The lid closes one end of a small differential and carries that end in its bearing. All distances run outward along the axle from the ring gear's mid-plane.

- Ring gear face at 7 mm. Six M6 screws on an 88 mm circle pass through lid and gear into the other half.
- The other half's rim, 73.96 mm in diameter, stands out of the gear to 11 mm and centres you.
- The bevel gears need a room of 62 mm diameter up to 30.1 mm; there a 35 mm thrust washer bears on you. The side gear's 25 mm hub goes on to 35.5 mm.
- A bush, 23 mm outside and 10 mm long, ends at 46 mm and guides the half-shaft.
- Ball bearing 30 x 47 x 9 mm from 37 to 46 mm; touch only its inner ring, up to 35 mm diameter.
- The gear case's floor is at 37.2 mm.

Peak torque 107 N m; greased, -30 °C upwards. 200 a year.

Every surface is round about one axis, so the lid is turned from a slice of bar and then drilled in a jig.

I use C45 steel because the bearing's ring is steel too. The 30 mm journal is only 0.01 mm oversize; in aluminium it would shrink 0.018 mm more than the ring at -30 °C and come loose.

The flange is 100 mm in diameter and 8 mm thick, with six 6.6 mm holes. Its 74 mm recess runs to 11.5 mm, so it centres on the rim over the 3 mm between their 0.5 mm chamfers and keeps 0.5 mm clear of the rim's end. The flange therefore seats on the gear.

Round the bevel gears the wall is 6 mm. The 25.3 mm bore behind them holds the side gear's hub centred until the shaft is in. A 34 mm shoulder meets only the bearing's inner ring, and the body ends at 36 mm, 1.2 mm short of the case.

The model, in OpenSCAD:

```openscad
// Carrier lid.

$fn = 180;

CLEAR_6 = 6.6;
BEARING_6906 = [30, 47, 9];
SNUG = 0.01;
EDGE = 0.5;
RING_W = 14;
SHOULDER = 37;
CARRIER_D = 74;
CARRIER_BORE = 62;
CARRIER_ROOM = 30.1;
CARRIER_RIM = 11;
CARRIER_BACK = 36;
CARRIER_FLANGE_D = 100;
LID_FLANGE_T = 8;
CARRIER_PCD = 88;
CARRIER_SCREWS = 6;
DIFF_BUSH_D = 23;
DIFF_BUSH_L = 10;
SIDE_HUB_D = 25;
SIDE_HUB_PLAY = 0.3;
eps = 0.01;

// Places its children evenly round a pitch circle.
module circle_of(pcd, count, start = 0) {
    for (k = [0 : count - 1])
        rotate(start + 360 * k / count)
            translate([pcd / 2, 0, 0])
                children();
}

// A hole down from the current location.
module drill(d, depth) {
    translate([0, 0, -depth - eps])
        cylinder(d = d, h = depth + 2 * eps);
}

// Whether step k has a standing edge, with room for a chamfer, towards step n.
function stands(steps, k, n, inward) =
    n < 0 || n >= len(steps) ||
    (steps[n][0] - steps[k][0]) * sign(inward) > 2 * abs(inward);

// The [r, z] outline of a shaft or bore from its [diameter, end] steps, with every standing edge chamfered.
function stepped(start, steps, bore = false) =
    let (inward = bore ? EDGE : -EDGE)
    [for (k = [0 : len(steps) - 1])
        let (
            r = steps[k][0] / 2,
            low = k == 0 ? start : steps[k - 1][1],
            end = steps[k][1]
        )
        each concat(
            stands(steps, k, k - 1, inward) ? [[r + inward, low], [r, low + EDGE]] : [[r, low]],
            stands(steps, k, k + 1, inward) ? [[r, end - EDGE], [r + inward, end]] : [[r, end]]
        )
    ];

// The face that is revolved about z.
module half_section(outside, inside) {
    polygon(concat(outside, [for (i = [len(inside) - 1 : -1 : 0]) inside[i]]));
}

CARRIER_END = SHOULDER + BEARING_6906[2];
CARRIER_OUTSIDE = [
    [CARRIER_FLANGE_D, RING_W / 2 + LID_FLANGE_T],
    [CARRIER_D, CARRIER_BACK],
    [34, SHOULDER],
    [BEARING_6906[0] + SNUG, CARRIER_END]
];
CARRIER_INSIDE = [
    [CARRIER_D, CARRIER_RIM + 0.5],
    [CARRIER_BORE, CARRIER_ROOM],
    [SIDE_HUB_D + SIDE_HUB_PLAY, CARRIER_END - DIFF_BUSH_L],
    [DIFF_BUSH_D, CARRIER_END]
];

module lid() {
    difference() {
        rotate_extrude()
            half_section(
                stepped(RING_W / 2, CARRIER_OUTSIDE),
                stepped(RING_W / 2, CARRIER_INSIDE, bore = true)
            );
        translate([0, 0, RING_W / 2 + LID_FLANGE_T])
            circle_of(CARRIER_PCD, CARRIER_SCREWS, 180 / CARRIER_SCREWS)
                drill(CLEAR_6, LID_FLANGE_T);
    }
}

lid();
```
